A small air actuator stands out sideways from an electron microscope's column in plain view, and it needs a cover over its body, its free end and its two air fittings, 60 a year. Measured outward from the port face that it is bolted to, the actuator starts with a 50 mm flange whose screw heads end at 9 mm, is then 32 mm across up to 96 mm and ends in a land 61.8 mm across from 96 to 102 mm, with an M3 threaded hole underneath at 99 mm; the fittings, 8 mm across, point upward at 50 and 80 mm, reach 22 mm from the axis, and each takes a 4 mm tube that leaves upward. It stands in room air and bears no load but an occasional touch.

The cover is a deep round cup, closed at the outer end, that slides over the actuator. At 60 a year a deep-drawing tool would not pay, so it is spun from 5052 aluminium over simple formers. Its depth of 125 mm is nearly twice its diameter, so that takes three stages.

With 65 mm outside and a 1.52 mm wall, the bore would be 61.96 mm. That would leave only 0.16 mm of play on the actuator's end land. A spun bore varies by about 0.3 mm either way, so some covers would not go on. The bore is therefore 62.4 mm and the outside 65.44 mm. The play is then 0.3 to 0.9 mm, and one M3 screw from below draws the cover against the land and is enough to hold it. The closed end stands at 135 mm and its corner has an inside radius of 16 mm, which the metal follows easily; the curve begins at about 117 mm, well past the land. Two 10 mm holes on top lie over the fittings and are 2 mm wider than these, so the tubes can be plugged in with the cover on. It is painted grey on the outside only, as paint in the bore would take up play.

CAD program (FreeCAD, mm):

```python
"""Gun valve cover. Z runs outward from the port face, and Y points up."""

import math

import FreeCAD as App
import Part
from FreeCAD import Vector

SHEET = 1.52  # wall
CLEARANCE = 3.4  # M3
TUBE_HOLE = 10

RADIUS = 32.72  # leaves a bore of 62.4 for the actuator's land of 61.8
BOTTOM, TOP = 10, 135
BEND = 16  # inside radius


def bore(d, length, point, way):
    return Part.makeCylinder(d / 2, length, point, way)


# Half section of the cover, in the XZ plane
inner = RADIUS - SHEET
bend_x, bend_z = inner - BEND, TOP - SHEET - BEND


def on_bend(r, angle):
    a = math.radians(angle)
    return Vector(bend_x + r * math.cos(a), 0, bend_z + r * math.sin(a))


outside = [on_bend(BEND + SHEET, angle) for angle in (0, 45, 90)]
inside = [on_bend(BEND, angle) for angle in (90, 45, 0)]
foot_out, foot_in = Vector(RADIUS, 0, BOTTOM), Vector(inner, 0, BOTTOM)
top_out, top_in = Vector(0, 0, TOP), Vector(0, 0, TOP - SHEET)

profile = Part.Wire([
    Part.makeLine(foot_out, outside[0]),
    Part.Arc(*outside).toShape(),
    Part.makeLine(outside[2], top_out),
    Part.makeLine(top_out, top_in),
    Part.makeLine(top_in, inside[0]),
    Part.Arc(*inside).toShape(),
    Part.makeLine(inside[2], foot_in),
    Part.makeLine(foot_in, foot_out),
])
cover = Part.Face(profile).revolve(Vector(0, 0, 0), Vector(0, 0, 1), 360)

# Cover screw below, air tubes on top
holes = [bore(CLEARANCE, 10, Vector(0, -25, 99), Vector(0, -1, 0))]
holes += [bore(TUBE_HOLE, 20, Vector(0, 22, z), Vector(0, 1, 0)) for z in (50, 80)]

result = cover.cut(holes)
Part.show(result)
```
